This piece carries a bearing bush in the side plate of a lifting link. Measure outward from the link's middle plane. The side plate is 10 mm thick, from 42 to 52 mm, with a 33 mm hole. The bush is flanged bronze: 23 mm seat, 25 mm long over its 1.5 mm flange, which is 30 mm across and faces inward with its running face at 35.5 mm. It runs against the end of a fixed sleeve, 70 mm long, which stands at 35 mm. A retaining washer stands at 61 mm and must not rub. Each bush sees up to 5 kN across its axis while the link swings 55 degrees. The two bushes of a pivot share one pin, so they have to line up. A trolley takes eight, which makes 160 a year.

The plate alone is too thin for a 25 mm bush, so the boss fills the whole space from 37 to 60.5 mm. That is 23.5 mm, and it leaves half a millimetre to a washer at 61 mm while the link is centred. But the link can float the same half millimetre before a flange meets the sleeve, and the boss on the other side would then reach 61 mm and rub on its washer. A shorter boss would not cure that, because the bush itself ends at 60.5 mm. The pin's designer is therefore asked to lengthen the pin by 0.5 mm at each end between its washers, from 122 to 123 mm, so that they stand at 61.5 mm. That leaves half a millimetre with the link right over to one side, and the boss keeps its 23.5 mm.

It is turned from S355, which welds well to the plate. A 32.6 mm stub passes through the 33 mm hole, and a 35 mm shoulder stops against the plate's outer face and sets the depth. The boss then stands 5 mm out on the inside and 8.5 mm on the outside, room for a 4 mm fillet on each face.

Around the 23 mm seat the wall is 4.8 mm, and the inner face backs the bush's flange. Welding would pull a finished bore out of line, so both seats of a pivot are reamed to H7 in one pass afterwards.

The model, in CadQuery:

```python
"""Pivot boss. Stands from its inner face; its shoulder lies on the outside of the bar."""

import cadquery as cq

WELD_PLAY = 0.4  # play of a piece that is welded into a hole
LEAD = 0.5  # lead-in chamfer
END_PLAY = 0.5  # on each side of a piece that runs between two faces
BAR_T = 10
BAR_GAP = 84
PIN_D = 20
SLEEVE_L = 70
LINK_BUSH = (PIN_D, 23, 25, 30, 1.5)  # ISO 3547 flanged, self-lubricating: bore, seat, length, flange across, flange thick
BOSS_D, BOSS_HOLE, BOSS_L = 35, 33, LINK_BUSH[2] - LINK_BUSH[4]  # it stands out of both faces of its bar, for a 4 mm fillet on each
BOSS_IN = SLEEVE_L / 2 + END_PLAY + LINK_BUSH[4]

shoulder = BAR_GAP / 2 + BAR_T - BOSS_IN
boss = (
    cq.Workplane("XY")
    .circle((BOSS_HOLE - WELD_PLAY) / 2)
    .extrude(shoulder)
    .faces(">Z")
    .workplane()
    .circle(BOSS_D / 2)
    .extrude(BOSS_L - shoulder)
    .faces(">Z")
    .workplane()
    .hole(LINK_BUSH[1])  # H7
    .faces("<Z or >Z")
    .edges()
    .chamfer(LEAD)
)

result = boss
```
